- Holds the main bearings on which a desktop robot's upper body turns.
- Datum: top of the base's deck, z = 0, on the turning axis.
- Deck: 5 mm thick, with a 50 mm bore and four M3 threads on a 28.5 mm radius.
- Bearings: two 6806 (30 x 42 x 7), 3 mm apart, between z = -7 and +10. A ring screwed on from above clamps their outer rings.
- Below: a 50 mm pulley turns with its top at z = -9.2. Its 33.6 mm hub rises to the lower inner ring.
- Above the deck, stops and a flag pass outside a 35 mm radius.
- Load: 4 N m of overturning, which is 400 N on each bearing at 10 mm centres.
- 600 a year.

Both bearings must share one axis, or they fight each other as the body turns. I therefore turn the housing from hollow 6061 bar and bore both seats as one straight 41.99 mm bore in a single chucking, 0.01 mm under the bearings' size.

A 1.5 mm lip at the foot carries the lower outer ring. Its 38.6 mm opening lets the pulley's hub through with 2.5 mm all round. The foot ends at z = -8.5, 0.7 mm over the pulley.

A 49.96 mm pilot centres the housing in the deck. Above it a 66 mm flange, 9.7 mm high, rests on the deck and spreads the overturning moment. Its 33 mm radius stays 2 mm inside the passing flag. The top lies at z = +9.7, 0.3 mm under the upper bearing's nominal top. If the two were level, a flat ring would not be sure to clamp the bearings: each 6806 may be 0.12 mm under its 7 mm width, which would leave the pair up to 0.24 mm below the top. With the 0.3 mm, the bearings stand at least 0.06 mm proud, and the ring presses on them. Four 3.4 mm holes run right through, so one set of screws holds ring and housing to the deck.

CAD program (FreeCAD, mm):

```python
"""Bearing housing. z = 0 is the base's underside, so the deck's top lies at z = 90."""

import math
import FreeCAD as App
import Part
from FreeCAD import Vector


def polar(radius, angle, about=(0, 0)):
    return about[0] + radius * math.cos(math.radians(angle)), about[1] + radius * math.sin(math.radians(angle))


M3_CLEAR = 3.4
BASE_H = 90
BIG_OD = 42
BIG_OUTER = 38.6
HOUSING_D, HOUSING_PILOT, HOUSING_TOP, HOUSING_FOOT, HOUSING_LIP = 66, 50, 99.7, 81.5, 1.5  # the upper bearing ends at 100, proud of the top, so that the ring clamps it
HOUSING_SCREWS = [polar(28.5, a) for a in (45, 135, 225, 315)]
GAP = 0.5


def turned(profile):
    """The half section (diameter, z) of a round piece."""
    points = [Vector(d / 2, 0, z) for d, z in profile]
    return Part.Face(Part.makePolygon(points + points[:1]))


HOUSING_FIT = HOUSING_PILOT - 0.04
BIG_SEAT = BIG_OD - 0.01

c, lip = GAP, HOUSING_FOOT + HOUSING_LIP
housing = turned([
    (BIG_OUTER, HOUSING_FOOT),
    (HOUSING_FIT - 2 * c, HOUSING_FOOT),
    (HOUSING_FIT, HOUSING_FOOT + c),
    (HOUSING_FIT, BASE_H),
    (HOUSING_D, BASE_H),
    (HOUSING_D, HOUSING_TOP - c),
    (HOUSING_D - 2 * c, HOUSING_TOP),
    (BIG_SEAT + 2 * c, HOUSING_TOP),
    (BIG_SEAT, HOUSING_TOP - c),
    (BIG_SEAT, lip),
    (BIG_OUTER, lip),
]).revolve(Vector(0, 0, 0), Vector(0, 0, 1), 360)
housing = housing.cut([
    Part.makeCylinder(M3_CLEAR / 2, HOUSING_TOP - BASE_H + 2, Vector(x, y, BASE_H - 1))
    for x, y in HOUSING_SCREWS
])

result = housing
Part.show(result)
```
